An obstacle radar must look forward from under the nose of a spraying drone. It is a 65 mm square box of 75 g and 15 mm thickness, with two M3 threads in its back. The body's flat underside offers two M3 threads 30 mm apart. Taking that underside and the line through these threads as datum, the radar's back stands upright 79 mm ahead, and its threads are 25 mm up and 32 mm apart. Two things must stay free: a 3 mm drain in the underside, midway between the body's threads and 12 mm ahead of them, and the radar's 3 mm lead, which leaves its back 28 mm to one side of the middle and 20 mm up. Allow for shocks of 5 g. The radar mustn't nod in flight, and the place is wet with spray and wash water. The yearly need is 2,000.

Two flat faces at a right angle call for one piece of sheet with one bend. Aluminium 5052-H32 bends without cracking at an inside radius equal to its thickness, and resists the wet; it is anodised as well.

The sheet is 3 mm thick and 48 mm wide, with 9 mm beside the body's screws. The level part is 89 mm long and the upright one 37 mm high, just enough to pass the radar's two screws.

A window of 24 x 53 mm saves mass in the level part and leaves the body's drain open. The section beside it is the weakest: 75 g at 5 g is 3.7 N, which at 80 mm gives 0.29 N m. Over two strips of 12 x 3 mm that makes 8 MPa. So stiffness against nodding, not strength, sets the thickness.

The model, in OpenSCAD:

```openscad
// Radar bracket. Angle from the body's floor to the back of the forward radar.
// Drawn where it stands on the drone: the body's underside is z = 480, the line through its two threads is y = -128, and forward is -y.

$fn = 96;

M3_CLEAR = 3.4;
FLOOR_Z = 480;
RADAR_T = 15;
RADAR_Y = -222;
RADAR_SCREWS = [[-16, 505], [16, 505]];
BRACKET_T = 3;
BRACKET_W = 48;
BRACKET_END = -118;
BRACKET_TOP = 514;
BRACKET_SCREWS = [[-15, -128], [15, -128]];
BRACKET_WINDOW = [-12, 12, -188, -135];  // x0, x1, y0, y1
eps = 0.01;

y = RADAR_Y + RADAR_T;
z = FLOOR_Z - BRACKET_T;
t = BRACKET_T;

// Points on an arc about centre c, from angle a0 to a1.
function arc(c, r, a0, a1, steps = $fn / 4) =
    [for (i = [0:steps]) let (a = a0 + (a1 - a0) * i / steps) c + r * [cos(a), sin(a)]];

// The angle's section in y and z, its bend rounded inside and out.
module profile() {
    bend = [y + 2 * t, z + 2 * t];
    polygon(concat(
        [[y, BRACKET_TOP]],
        arc(bend, 2 * t, 180, 270),
        [[BRACKET_END, z], [BRACKET_END, z + t]],
        arc(bend, t, 270, 180),
        [[y + t, BRACKET_TOP]]
    ));
}

// A rectangle with rounded corners, extruded from z0 to z1.
module slab(x0, x1, y0, y1, z0, z1, corner) {
    translate([x0, y0, z0])
        linear_extrude(z1 - z0)
            offset(r = corner) offset(delta = -corner)
                square([x1 - x0, y1 - y0]);
}

// Upright bosses or holes.
module posts(d, places, low, high) {
    for (p = places)
        translate([p[0], p[1], low])
            cylinder(d = d, h = high - low);
}

difference() {
    rotate([90, 0, 90])
        linear_extrude(BRACKET_W, center = true)
            profile();

    posts(M3_CLEAR, BRACKET_SCREWS, z - eps, z + t + eps);

    slab(BRACKET_WINDOW[0], BRACKET_WINDOW[1], BRACKET_WINDOW[2], BRACKET_WINDOW[3],
         z - eps, z + t + eps, 5);

    for (p = RADAR_SCREWS)
        translate([p[0], y - eps, p[1]])
            rotate([-90, 0, 0])
                cylinder(d = M3_CLEAR, h = t + 2 * eps);
}
```
